In the nozzle half of an optical disc mould, an insert surrounds the sprue bush, and a punch enters it to cut the disc's centre hole. z 0 is the cavity face; sizes are in mm on the axis.
- Hole: 15.0 to 15.1 after 0.6% shrinkage. Punch: 15.142, enters by 0.7.
- Mirror: bore 34 to z 11.5, centres the insert with 0.004 play.
- Die plate: bore 34.2 from z 26.5, 44 from z 32.5, 64 from z 42.5.
- Locating ring: bears at z 56.5, bore 42.4, 4 deep. Behind it lie an insulating sheet and the platen, which has a 60 bore.
- Sprue bush: 15.15 across from z 1.5, 21.94 from z 5.5, 33.94 from z 36.5. Water at 8 bar round it, by R1/8 pipes along x at z 49.5.
- Release air, 5 bar, arrives by a groove in the die plate at z 26.5 to 28.5, runs forward round the insert to the mirror's bore at z 11.5, and leaves at the cavity by a 0.015 slit.
- Melt: 40 N/mm². 40 a year.

The bore at the cavity is 15.18 mm, which gives a hole of 15.09 after shrinkage and leaves the punch 0.019 mm a side. Its edge stays sharp. The insert is turned from stainless 420, hardened at the cutting end and ground.

Melt pushes it back with 40 × π/4 × (34² - 15.18²) = 29 kN. The weakest section, at the outer O-ring groove, has 370 mm² and sees 79 N/mm². The thrust leaves through a 63.8 mm collar. This is wider than the platen's bore, so its rim passes the force through the locating ring's flange and the sheet to the platen.

A shoulder at z 32.5 rests in the die plate, and the collar keeps 0.3 mm clear of its own step, so only one face sets the depth.

Air runs along two flutes to a ring groove, then out past a land 2 mm long and 33.97 across, which forms the slit. Inside, bores of 22 and 34 mm make the sprue bush's water jacket, with lead-ins for its O-rings.

The part in CadQuery (millimetres):

```python
"""Gate insert."""

from math import radians, tan
import cadquery as cq

THREADS = {"R1/8": (9.73, 0.907, 8.8)}

DIE_T = 81
INTER_T = 29
RING_T = 27
FIXED_T = 36
BACK_T = 10
INTER_W = DIE_T
RING_W = INTER_W + INTER_T
PARTING_W = RING_W + RING_T
FIXED_W = PARTING_W + RING_T
PLATEN_W = FIXED_W + FIXED_T
CAVITY_T = 1.2
CUT_D = 15.15
GATE_D = CUT_D + 0.03  # the coated punch cuts with 0.018 a side; all fits between it and this bore allow 0.016
MIRROR_T = 16
INSERT_D = 34
STAMPER_T = 0.3
MIRROR_W = RING_W + BACK_T
STAMPER_W = MIRROR_W + MIRROR_T
CAVITY_W = STAMPER_W + STAMPER_T
GATE_W = CAVITY_W + CAVITY_T
PLAY = 0.03
EDGE = 0.4
ROOT = 0.5
SNUG = 0.004
LEAD = 1.2  # where an O-ring enters a bore, it has a lead-in of this length at 30 degrees
FLARE = 2 * LEAD * tan(radians(30))
SPRUE_WATER_W = 187
SEAL_WIDE = 2.65
LOCATING_W = PLATEN_W - 6

BARREL_D = 44
COLLAR_D = 64
SLIT_L = 2
SPRUE_PIN_AT, SPRUE_PIN_L = (0, 14, 36.5), 6  # the pin keeps the sprue bush's water flutes in line with the water ports

insert_r = (INSERT_D - SNUG) / 2
barrel_r = (BARREL_D - 0.2) / 2
collar_r = (COLLAR_D - 0.2) / 2
collar_end = LOCATING_W - GATE_W

# Square edges are chamfered and roots rounded, unless they stay sharp.
result = (
    cq.Workplane("XZ")
    .moveTo(GATE_D / 2, 0)
    .hLineTo((INSERT_D - PLAY) / 2)
    # air slit
    .vLineTo(SLIT_L)
    .hLineTo(32.8 / 2)
    .vLineTo(SLIT_L + 2)
    .hLineTo(insert_r)
    # O-ring groove
    .vLineTo(29)
    .hLineTo(30.9 / 2)
    .vLineTo(29 + SEAL_WIDE)
    .hLineTo(insert_r)
    # barrel
    .vLineTo(32.5 - ROOT)
    .tangentArcPoint((ROOT, ROOT))
    .hLineTo(barrel_r - EDGE)
    .lineTo(barrel_r, 32.5 + EDGE)
    .vLineTo(42.8 - ROOT)
    .tangentArcPoint((ROOT, ROOT))
    # collar
    .hLineTo(collar_r - EDGE)
    .lineTo(collar_r, 42.8 + EDGE)
    .vLineTo(collar_end - EDGE)
    .lineTo(collar_r - EDGE, collar_end)
    .hLineTo(42 / 2 + ROOT)
    .tangentArcPoint((-ROOT, ROOT))
    .vLineTo(60.3 - EDGE)
    .lineTo(42 / 2 - EDGE, 60.3)
    # seal bores
    .hLineTo((34 + FLARE) / 2)
    .lineTo(34 / 2, 60.3 - LEAD)
    .vLineTo(36.5 + ROOT)
    .tangentArcPoint((-ROOT, -ROOT))
    .hLineTo((22 + FLARE) / 2)
    .lineTo(22 / 2, 36.5 - LEAD)
    .vLineTo(5)
    # gate
    .hLineTo(17 / 2)
    .lineTo(GATE_D / 2, 4.7)
    .close()
    .revolve(360, (0, 0), (0, 1))
)

# air flutes
start, end = SLIT_L + 0.3, 15
flutes = (
    cq.Workplane("XY")
    .pushPoints([(side * (INSERT_D / 2 - 0.25), 0, (start + end) / 2) for side in (-1, 1)])
    .box(0.5, 3, end - start)
    .edges("|X")
    .fillet(1.3)
)
result = result.cut(flutes)

# sprue bush pin
pin_hole = (
    cq.Workplane("XZ", origin=SPRUE_PIN_AT)
    .polyline([
        (0, 0),
        (3 / 2, 0),
        (3 / 2, -SPRUE_PIN_L / 2),
        (0, -SPRUE_PIN_L / 2 - 3 / 2 * tan(radians(20))),
    ])
    .close()
    .revolve(360, (0, 0), (0, 1))
)
result = result.cut(pin_hole)

# water ports and waterways
thread_d, pitch, core = THREADS["R1/8"]
for side in (-1, 1):
    mouth = cq.Workplane("YZ", origin=(side * COLLAR_D / 2, 0, SPRUE_WATER_W - GATE_W))
    for d, depth in ((thread_d, 11), (core, round(11 + 2.5 * pitch)), (6, 17)):
        result = result.cut(mouth.circle(d / 2).extrude(-side * depth, combine=False))
```
